Behind a conveyor's discharge opening hangs a rubber skirt that keeps chips over the bin. This part clamps the skirt's upper edge to a downturned steel lip.

- Rubber: 2 mm thick and 593 mm wide, with six holes for M6.
- Lip: 3 mm thick and 20 mm deep, bent to an inside radius of 3 mm, with matching 6.6 mm holes.
- Hole line: 12 mm below the floor's underside, at 55, 165 and 275 mm each side of the middle.
- The screws are M6 x 10 and go in from the discharge side. The far side lies under the floor, where a second hand is awkward.
- Room: 12 mm above the hole line.
- Torn skirts are replaced on site.
- Load: only the clamping of the rubber. Chips and coolant all round.
- Needed: 200 a year.

The strip has to spread six screws' grip along soft rubber, and to act as their nuts, since the back is hard to reach.

It is a flat bar shape, 593 x 17 x 3, laser-cut from S235 with its six holes, which are then tapped M6. It runs the rubber's full width, so no end is left to flutter. Half its height, 8.5, lies above the hole line, which leaves 3.5 to the floor and clears the inside of the lip's bend.

The screw passes 3 of lip and 2 of rubber, then 3 of strip, so a 10 mm screw goes right through with 2 to spare. At a pitch of 1, the strip gives three threads. That is short for a structural joint but ample for clamping rubber. To change a skirt, one person takes out six screws from the front.

CAD program (OpenSCAD, mm):

```openscad
// Cross strip, drawn flat: x runs along it from the middle, y points up from the hole line
// (12 below the floor's underside), and z points away from the rubber.

$fn = 96;

M6 = 6;
PLATE = 3;
SHEET = 2;
WIDTH = 597;
SIDE_Y = WIDTH / 2 - SHEET;  // half the rubber's width
STRIP_W = 17;
CROSS_SCREWS = [for (k = [0:5]) 110 * (k - 2.5)];
length = 2 * SIDE_Y;
eps = 0.01;

module strip(length, top, bottom, t, holes, d) {
    difference() {
        translate([-length / 2, bottom, 0])
            cube([length, top - bottom, t]);
        for (x = holes)
            translate([x, 0, -eps])
                cylinder(d = d, h = t + 2 * eps);
    }
}

strip(length, STRIP_W / 2, -STRIP_W / 2, PLATE, CROSS_SCREWS, M6);
```
